- This piece closes a drone's front right arm from below and gives the drone a leg to stand on.
- Datum: hinge axis; x along the arm, y forward, z = 0 at the motor pod's underside.
- Arm: 1.2 mm walls, 10.5 wide about y = 7.3; pod 24 across at x = 86.2. Undersides at z = 5.3 (root), 3 (beam, x about 20 to 73), 0 (pod). A hood 11.2 wide reaches 16.4 beyond the pod's axis.
- Arm's screw bosses, 1.7 mm: (11, 7.3), (60, 7.3), (89.8, 0.6), (89.8, 14); tips 2.8 above the underside there.
- Hinge: 5 mm post; the root rests on a 12 mm nylon shim under 28 N.
- Lamp lens: 20.5 long at x = 44.5, from y = 7.3 to the forward face; its flange lies on this piece.
- Ground: z = -41.
- Load: 10 N at the leg's tip, upward or toward the hinge.
- 60,000 a year.

A knock of 10 N toward the hinge, 41 mm down, brings 0.41 N m into the cover. A 1.2 mm floor would bend under that, so the leg's fixing decides the shape.

Leg and cover are one ABS moulding, which saves a joint at the most loaded place. Two ribs, 1.2 wide, stand on the pod's floor and run past the two outer screws. They go on as 1 mm gussets over the leg's side walls, inside the hood. The knock so reaches the screws and the pod's rim directly. The leg is hollow to 36 mm down, but no wider than the 5.8 between the gussets, so its side walls grow to 2.7 at the top. I estimate 35 MPa and 2.4 mm at the tip, still to be tested.

Pads round the two screw wells in root and beam fit between the arm's walls with 0.2 a side and locate the cover. The root has a 5.2 hole for the hinge post, and a notch makes room for the lens.

CAD program (CadQuery, mm):

```python
"""Front right cover."""

import math
import cadquery as cq

WALL = 1.2
RIB = 1.0
DRAFT = 1.0
LEAST_DRAFT = 0.6
SIDES = (1, -1)
SCREW_17 = dict(clear=1.9, well=3.7)
WELL_DEPTH = 1.5
WELL_TOP = WELL_DEPTH + 1.3
ARM_L, ARM_CRANK, ARM_W = 86.2, 7.3, 10.5
ARM_IN, ARM_OUT = ARM_CRANK - ARM_W / 2, ARM_CRANK + ARM_W / 2
KINK_X = 5.5
STEP_IN, STEP_OUT, STEP_RUN = 21.5, 14, 3.5  # the slanting step from root to beam
KNUCKLE_R, KNUCKLE_H = 7, 8.7
ARM = dict(z=41, root=5.3, under=3, top_in=16.8, top_out=15.2)
POD_D, POD_H, COLLAR_D, COLLAR_H = 24, 11.4, 21, 13.8
SCOOP_FROM, SCOOP_TO, SCOOP_R = 18.4, 15, 4  # before the motor's axis, the beam's top sweeps down to the pod
LEG_TOP = [(7.5, -5.3, 1), (15.2, -5.6, 1.5), (16.4, 0, 12), (15.2, 5.6, 1.5), (7.5, 5.3, 1)]  # from the motor's axis
LEG_TIP = [(8.8, -4.2, 0.8), (12.2, -4.3, 0.8), (12.6, -1.6, 5), (12.2, 1.1, 0.8), (8.8, 1, 0.8)]
LEG_HOOD_H = 7.4
LENS_X = 44.5
LENS_L = 20.5
EYE_D = 5.2
ROOT_SCREW_X, BEAM_SCREW_X, POD_SCREW = 11, 60, (3.6, 6.7)
LEG_RIB_Y = 3.6
LEG_RIB_Z = 5.3
LEG_GUSSET_Y, LEG_GUSSET_END = 2.9, 13.5  # inner face and end, from the motor's axis


def oblong(x0, x1, y0, y1, r=0):
    return [(x0, y0, r), (x1, y0, r), (x1, y1, r), (x0, y1, r)]


def lean(height, angle=DRAFT):
    """What a drafted wall gives over its height."""
    return abs(height) * math.tan(math.radians(angle))


def outline(corners, z=0, inset=0):
    """The closed line through corners (x, y, radius), anticlockwise, at height z and drawn in by inset."""
    points, arcs = [cq.Vector(x, y, z) for x, y, _ in corners], []
    for k, (*_, r) in enumerate(corners):
        a = (points[k] - points[k - 1]).normalized()
        b = (points[(k + 1) % len(points)] - points[k]).normalized()
        turn = math.atan2(a.cross(b).z, a.dot(b))
        tip = points[k] + cq.Vector(0, 0, 1).cross(a + b) * (inset / (1 + a.dot(b)))
        if r:
            r = max(r - math.copysign(1, turn) * inset, 0.3)
            run = r * math.tan(abs(turn) / 2)
            middle = tip + (b - a).normalized() * (r / math.cos(turn / 2) - r)
            arcs.append((tip - a * run, middle, tip + b * run))
        else:
            arcs.append((tip,))
    edges = []
    for before, arc in zip(arcs[-1:] + arcs, arcs):
        edges.append(cq.Edge.makeLine(before[-1], arc[0]))
        if len(arc) > 1:
            edges.append(cq.Edge.makeThreePointArc(*arc))
    return cq.Wire.assembleEdges(edges)


def loft(*wires):
    return cq.Workplane(obj=cq.Solid.makeLoft(list(wires), True))


def stack(corners, *levels):
    """A solid of that outline through levels (height, inset): drafted walls, steps and bevels."""
    return loft(*(outline(corners, z, inset) for z, inset in levels))


def block(corners, z0, z1, draft):
    """A prism that has that outline at z0 and narrows toward z1."""
    return stack(corners, (z0, 0), (z1, lean(z1 - z0, draft)))


def turned(x, y, *steps):
    """A round solid about an upright axis through steps (diameter, height)."""
    profile = [(0, steps[0][1]), *((d / 2, z) for d, z in steps), (0, steps[-1][1])]
    return cq.Workplane("XZ").polyline(profile).close().revolve(360, (0, 0, 0), (0, 1, 0)).translate((x, y, 0))


def screw_well(x, y, mouth, seat, through, screw):
    """A well for a screw's head, from its mouth to its seat, and the clearance hole beyond."""
    return turned(
        x, y,
        (screw["well"] + 2 * lean(seat - mouth, LEAST_DRAFT), mouth),
        (screw["well"], seat),
        (screw["clear"], seat),
        (screw["clear"], through),
    )


def arm_plan():
    """The beam and its cranked root, which runs out tangent to the knuckle."""
    touch = math.atan2(ARM_OUT, KINK_X) + math.acos(KNUCKLE_R / math.hypot(KINK_X, ARM_OUT))
    flank = (KNUCKLE_R - 0.05) * math.cos(touch), (KNUCKLE_R - 0.05) * math.sin(touch)
    return [(-3, ARM_IN, 0), (ARM_L, ARM_IN, 0), (ARM_L, ARM_OUT, 0), (KINK_X, ARM_OUT, 1.5), (*flank, 0)]


def across_arm(profile):
    """A solid through the arm's width whose side profile(x of the step, share of the way from inner to outer face) slants with the step."""
    wires = []
    for y in (-20, 33):
        s = (y - ARM_IN) / ARM_W
        points = [cq.Vector(x, y, z) for x, z in profile(STEP_IN + (STEP_OUT - STEP_IN) * s, s)]
        wires.append(cq.Wire.makePolygon(points, close=True))
    return loft(*wires)


def scoop():
    """What the hollow sweep takes from the beam's top before the pod."""
    floor = POD_H - 0.2
    return (
        cq.Workplane("XZ")
        .polyline([
            (ARM_L - SCOOP_TO, floor),
            (ARM_L + 20, floor),
            (ARM_L + 20, floor + 10),
            (ARM_L + SCOOP_TO - 2 * SCOOP_FROM, floor + 10),
        ])
        .close()
        .extrude(20, both=True)
        .edges(cq.selectors.NearestToPointSelector((ARM_L - SCOOP_TO, 0, floor)))
        .fillet(SCOOP_R)
    )


def under_arm(rise=0):
    """All that lies under the arm's stepped underside, or under a face so much higher."""
    root, under, shift = ARM["root"] + rise, ARM["under"] + rise, 0.3 * rise
    return across_arm(lambda step, s: [
        (-30, -60),
        (130, -60),
        (130, rise),
        (ARM_L - 11 + shift, rise),
        (ARM_L - 13.5 + shift, under),
        (step + STEP_RUN + shift, under),
        (step + shift, root),
        (-30, root),
    ])


def arm_body():
    """The arm's outside."""
    root = ARM["root"]
    root_top = root + KNUCKLE_H

    def profile(step, s):
        top = ARM["top_in"] + (ARM["top_out"] - ARM["top_in"]) * s
        return [(-12, -2), (ARM_L + 1, -2), (ARM_L + 1, top), (step + STEP_RUN, top), (step, root_top), (-12, root_top)]

    low, high = -lean(root + 1, LEAST_DRAFT), lean(20 - root, LEAST_DRAFT)
    knuckle_tip = 2 * KNUCKLE_R - 2 * high
    arm = (
        stack(arm_plan(), (-1, low), (20, high))
        .union(turned(0, 0, (knuckle_tip + 2 * lean(21, LEAST_DRAFT), -1), (knuckle_tip, 20)))
        .intersect(across_arm(profile))
        .cut(scoop())
    )
    for y, top, way in ((ARM_IN, ARM["top_in"], 1), (ARM_OUT, ARM["top_out"], -1)):  # broken edges along the beam
        arm = arm.cut(
            cq.Workplane("YZ", origin=(STEP_OUT, 0, 0))
            .polyline([(y - 0.1 * way, top - 0.8), (y + 1.7 * way, top + 0.8), (y - 0.1 * way, top + 0.8)])
            .close()
            .extrude(ARM_L - SCOOP_TO - STEP_OUT)
        )
    arm = arm.union(turned(
        ARM_L, ARM_CRANK,
        (POD_D + 0.2, -1),
        (POD_D - 0.2, POD_H - 0.4),
        (POD_D - 1, POD_H),
        (COLLAR_D + 0.2, POD_H),
        (COLLAR_D, COLLAR_H - 0.3),
        (COLLAR_D - 0.6, COLLAR_H),
    ))
    # the hood over the leg
    hood = stack(LEG_TOP, (-1, 0), (LEG_HOOD_H, lean(LEG_HOOD_H, 2))).cut(
        cq.Workplane("XZ")
        .polyline([(11.5, LEG_HOOD_H), (19, 0.3), (19, 9), (5, 9), (5, LEG_HOOD_H)])
        .close()
        .extrude(8, both=True)
    )
    return arm.union(hood.translate((ARM_L, ARM_CRANK, 0)))


def leg_body():
    return loft(outline(LEG_TIP, -ARM["z"]), outline(LEG_TOP, 0)).translate((ARM_L, ARM_CRANK, 0))


def arm_screws():
    """x, y and the underside's height for each cover screw."""
    return [
        (ROOT_SCREW_X, ARM_CRANK, ARM["root"]),
        (BEAM_SCREW_X, ARM_CRANK, ARM["under"]),
        *((ARM_L + POD_SCREW[0], ARM_CRANK + side * POD_SCREW[1], 0) for side in SIDES),
    ]


def lens_notch(height):
    length, width = LENS_L + 0.2, ARM_OUT + 2 - (ARM_CRANK - 0.1)
    return (
        cq.Workplane("XY")
        .box(length, width, height, centered=(True, False, False))
        .translate((LENS_X, ARM_CRANK - 0.1, 0))
    )


def leg_core():
    """The leg's hollow, no wider than the room between the gussets that stand on its side walls"""
    share, height = 36 / ARM["z"], -36
    deep = [tuple(t + (b - t) * share for t, b in zip(top, tip)) for top, tip in zip(LEG_TOP, LEG_TIP)]
    between_gussets = block(oblong(0, 20, -LEG_GUSSET_Y, LEG_GUSSET_Y), WALL, height, LEAST_DRAFT)
    return (
        loft(outline(deep, height, 1.1), outline(LEG_TOP, WALL, WALL))
        .intersect(between_gussets)
        .translate((ARM_L, ARM_CRANK, 0))
    )


def leg_gussets():
    """They carry the cover's ribs on over the leg's side walls, inside the hood"""
    start = LEG_TOP[0][0]
    slope = (
        cq.Workplane("XZ")
        .polyline([(start, WALL), (LEG_GUSSET_END, WALL), (start + 1, LEG_RIB_Z), (start, LEG_RIB_Z)])
        .close()
        .extrude(8, both=True)
    )
    gusset = block(
        oblong(start, LEG_GUSSET_END + 1, LEG_GUSSET_Y, LEG_GUSSET_Y + RIB), WALL, LEG_RIB_Z, LEAST_DRAFT
    ).intersect(slope)
    return [solid.translate((ARM_L, ARM_CRANK, 0)) for solid in (gusset, gusset.mirror("XZ"))]


def arm_cover():
    root = ARM["root"]
    cover = (
        arm_body()
        .intersect(under_arm(WALL))
        .cut(under_arm())
        .union(leg_body())
        .cut(leg_core())
        .cut(lens_notch(ARM["under"] + 2))
    )
    # Ribs carry a knock on the leg to the screws and the pod's rim
    leg_x = ARM_L + LEG_TOP[0][0]
    for y in (ARM_CRANK - LEG_RIB_Y, ARM_CRANK + LEG_RIB_Y):
        cover = cover.union(
            block(oblong(ARM_L - 8.5, leg_x + 1, y - WALL / 2, y + WALL / 2), WALL / 2, LEG_RIB_Z, LEAST_DRAFT)
        )
    cover = cover.union(block(
        oblong(leg_x - 0.1, leg_x + 1.1, ARM_CRANK - LEG_RIB_Y - 0.7, ARM_CRANK + LEG_RIB_Y + 0.7),
        WALL / 2, LEG_RIB_Z, LEAST_DRAFT,
    ))
    for gusset in leg_gussets():
        cover = cover.union(gusset)
    cover = cover.cut(turned(0, 0, (EYE_D + 0.6, root), (EYE_D, root + 0.3), (EYE_D, root + 2)))
    for x, y, under in arm_screws():  # the pads round the screw wells locate the cover between the arm's walls
        wide = ARM_W / 2 - WALL - 0.2 if x < ARM_L else 2.9
        pad = oblong(x - 2.9, x + 2.9, y - wide, y + wide, 1.5 if x < ARM_L else 2.8)
        cover = (
            cover
            .union(block(pad, under + 0.6, under + WELL_TOP, DRAFT))
            .cut(screw_well(x, y, under - 0.1, under + WELL_DEPTH, under + 4, SCREW_17))
        )
    return cover


result = arm_cover()
```
